Please design the core of a robot finger's first segment. Datum: knuckle axis, x to the fingertip, y to the palm, mm. It turns 85° about a 2.5 mm pin at 0, 0, astride a bracket tongue with a 6.1 mm bush. A second 2.5 mm pin at x 32 carries the next segment, also on a 6.1 mm bush. A servo fork with a 2.2 mm slot drives it by a 2 mm pin at -5.7, -4.4, in a 3 mm bush. A 1.5 mm spring post sits at 4, -2.1. The next segment's link pin passes 27.4, -3.2.

Open, it must rest on bracket ledges at x -8 to -5.7, y about 2.8, with 1,260 N; the knuckle pin then sees about 1,700 N. The servo pushes 100 N; a lean when bent could return 1,900 N. The shell leaves 8.8 mm of width and room back to y -7, or -6.75 past x 7. Dry; 4,000 a year.

Two side plates straddle the tongue, 6.2 mm apart and 1.2 mm thick, 8.6 mm over all. The lead-ins leave 0.9 mm of each knuckle bore to bear on. At 1,700 N the knuckle pin bears 1,700 / (2 x 0.9 x 2.5) = 378 MPa on them, so they are 7075. A brow over each knuckle hole leaves about 3 mm of metal there, and a heel on each plate meets the ledge.

A web along the back joins the plates. It is 2 mm thick at the knuckle and tapers to 1 mm, and it leaves the palm side open for the link and springs. It runs out into a 2 mm lug for the servo fork, with a 3 mm bore for the bush. The lug is sized for the drive; 1,900 N may leave it slightly bent, which I accept.

Each plate is notched round the link pin, so the pin's ends cannot catch. All of it is milled from solid, and the pivot bores are reamed with lead-ins.

CAD program (CadQuery, mm):

```python
"""Proximal bone. Two side plates, joined along the back by a web that runs out into the crank lug. Each has a heel, a brow, and a relief for the ends of the distal link pin."""

import math
import cadquery as cq


def polar(radius, angle):
    """A point in the plane of a linkage, as a complex number."""
    return complex(radius * math.cos(math.radians(angle)), radius * math.sin(math.radians(angle)))


LEAD_IN = 0.3
PROXIMAL_L = 32
CRANK, DISTAL_ARM = polar(7.2, -142), polar(5.6, -145)
TONGUE_W, BONE_W, LINK_T, PLAY = 6, 8.6, 2, 0.1
CRANK_EYE_R = 2.5
BOSS_R = 3
WEB_BACK, WEB = -6.65, [(-1.8, 1), (22, 0.5)]  # y of the proximal bone's back, then x and half thickness of its web
HEEL_X = -8.4
HEEL_Y = 2.8
HEEL_THROAT = 2.1
PIN_RELIEF = 1.6
BROW_X, BROW_Y, BROW_R = (-4.1, 6), 4.9, 5.5  # a brow on each side plate carries the ledges' load over the knuckle pin
SPRING_POST = complex(4, -2.1)
SPRING_PIN_D = 1.5
PIN_D = 2.5
CRANK_BUSH_D = 3


def xy(point):
    return point.real, point.imag


def belt(*wheels, z=0):
    """The closed profile of a belt round circles (centre, radius), given anticlockwise."""
    spans = []
    for (a, ra), (b, rb) in zip(wheels, wheels[1:] + wheels[:1]):
        out = (b - a) / abs(b - a) * polar(1, -math.degrees(math.acos((ra - rb) / abs(b - a))))
        spans.append((a + ra * out, b + rb * out))
    profile = cq.Workplane("XY", origin=(0, 0, z)).moveTo(*xy(spans[0][0]))
    for (_, end), (onward, _) in zip(spans, spans[1:] + spans[:1]):
        profile = profile.lineTo(*xy(end)).tangentArcPoint(xy(onward), relative=False)
    return profile.close()


def round_corner(body, x, y, z, radius):
    """Fillet the upright edge nearest to a point."""
    return body.edges("|Z").edges(cq.selectors.NearestToPointSelector((x, y, z))).fillet(radius)


def outline(corners, z, thickness):
    """A plate with corners (x, y, radius)."""
    body = (
        cq.Workplane("XY", origin=(0, 0, z))
        .polyline([corner[:2] for corner in corners])
        .close()
        .extrude(thickness)
    )
    for x, y, radius in corners:
        if radius:
            body = round_corner(body, x, y, z + thickness / 2, radius)
    return body


hump, pin = (CRANK + complex(3.3, 0.4), 2), PROXIMAL_L + DISTAL_ARM
web = [(complex(x, WEB_BACK + r), r) for x, r in WEB]
throat, low = xy(CRANK + complex(HEEL_THROAT, HEEL_THROAT))
plate_z, plate_t = TONGUE_W / 2 + PLAY, (BONE_W - TONGUE_W) / 2 - PLAY

# side plate
plate = belt((0j, BOSS_R), *web, (complex(PROXIMAL_L), 2.7), z=plate_z).extrude(plate_t)
plate = plate.union(outline(
    [(HEEL_X, HEEL_Y, 0.4), (HEEL_X, low, 2), (throat, low, HEEL_THROAT), (throat, WEB_BACK + 0.1, 1.5), (0, WEB_BACK + 0.1, 0),
     (BROW_X[1], HEEL_Y, 0), (0, BROW_Y, BROW_R), (BROW_X[0], HEEL_Y, BROW_R)],
    plate_z, plate_t,
))
plate = round_corner(plate, BROW_X[1], HEEL_Y, plate_z + plate_t / 2, BROW_R)
plate = plate.cut(belt((pin, PIN_RELIEF), (pin + polar(5, -50), PIN_RELIEF + 0.6), z=plate_z).extrude(plate_t))

# reamed pin holes, with a lead-in on the outside
plate = (
    plate.copyWorkplane(cq.Workplane("XY", origin=(0, 0, BONE_W / 2)))
    .pushPoints([(0, 0), (PROXIMAL_L, 0)])
    .cskHole(PIN_D, PIN_D + 2 * LEAD_IN, 90)
)

# both plates, web and crank lug
bone = (
    plate.mirror("XY", union=True)
    .union(belt(*web).extrude(TONGUE_W / 2 + PLAY, both=True))
    .union(belt((CRANK, CRANK_EYE_R), web[0], hump).extrude(LINK_T / 2, both=True))
    .union(belt(*web, hump).extrude(LINK_T / 2, both=True))
)

# crank bush and spring post
bone = (
    bone.copyWorkplane(cq.Workplane("XY", origin=(0, 0, LINK_T / 2)))
    .pushPoints([xy(CRANK)])
    .cskHole(CRANK_BUSH_D, CRANK_BUSH_D + 2 * LEAD_IN, 90)
    .copyWorkplane(cq.Workplane("XY", origin=(0, 0, BONE_W / 2)))
    .pushPoints([xy(SPRING_POST)])
    .hole(SPRING_PIN_D)
)

result = bone
```
